We need the sensing plate that lets a toy robot notice a hand on its head. It sits under a fixed plastic crown, 2.2 mm thick, whose underside is a sphere of radius 24.3 mm. Take that sphere's centre as the datum, z up. The free patch of underside is 22 mm across (x) and 26 mm front to back (y), centred on the z axis.

One 30 AWG lead is soldered to the underside at x −6, y 7.8, and runs to a capacitive input. The plate is glued to the crown's underside. It carries no load and doesn't move, but any air gap above it weakens the signal. Indoor use. 200,000 a year.

The signal grows with area and falls with distance, so the plate should be large and lie close against the crown. At 15 × 20 mm it gives about 8.85 × 3 × 0.30 / 2.2 = 3.6 pF under a hand that covers it, and leaves at least 3 mm free all round.

A flat plate would touch only at its corners and stand off 3.5 mm in the middle: 12.5 mm from the axis, the sphere has already dropped that far. So it is pressed to the crown's 24.3 mm radius after blanking. Copper 0.2 mm thick stretches into that shallow dish, keeps its shape for handling, and takes solder directly. A plain rectangle is enough, as the lead can be soldered anywhere on it.

CAD program (build123d, mm):

```python
"""Touch electrode. Thin copper, dished to the crown"""

from build123d import *

CROWN_R, CROWN_WALL = 26.5, 2.2
FOIL_W, FOIL_L, FOIL_T = 15, 20, 0.2  # touch electrode


def ball(r, at=(0, 0, 0), pole=(1, 0, 0), seam=(0, 0, 1)):
    return Solid.make_sphere(r, Plane(at, x_dir=seam, z_dir=pole))


inner = CROWN_R - CROWN_WALL
with BuildPart() as foil:
    with BuildSketch():
        Rectangle(FOIL_W, FOIL_L)
    extrude(amount=CROWN_R)
    add(ball(inner, seam=(0, 0, -1)) - ball(inner - FOIL_T, seam=(0, 0, -1)), mode=Mode.INTERSECT)

result = foil.part
```
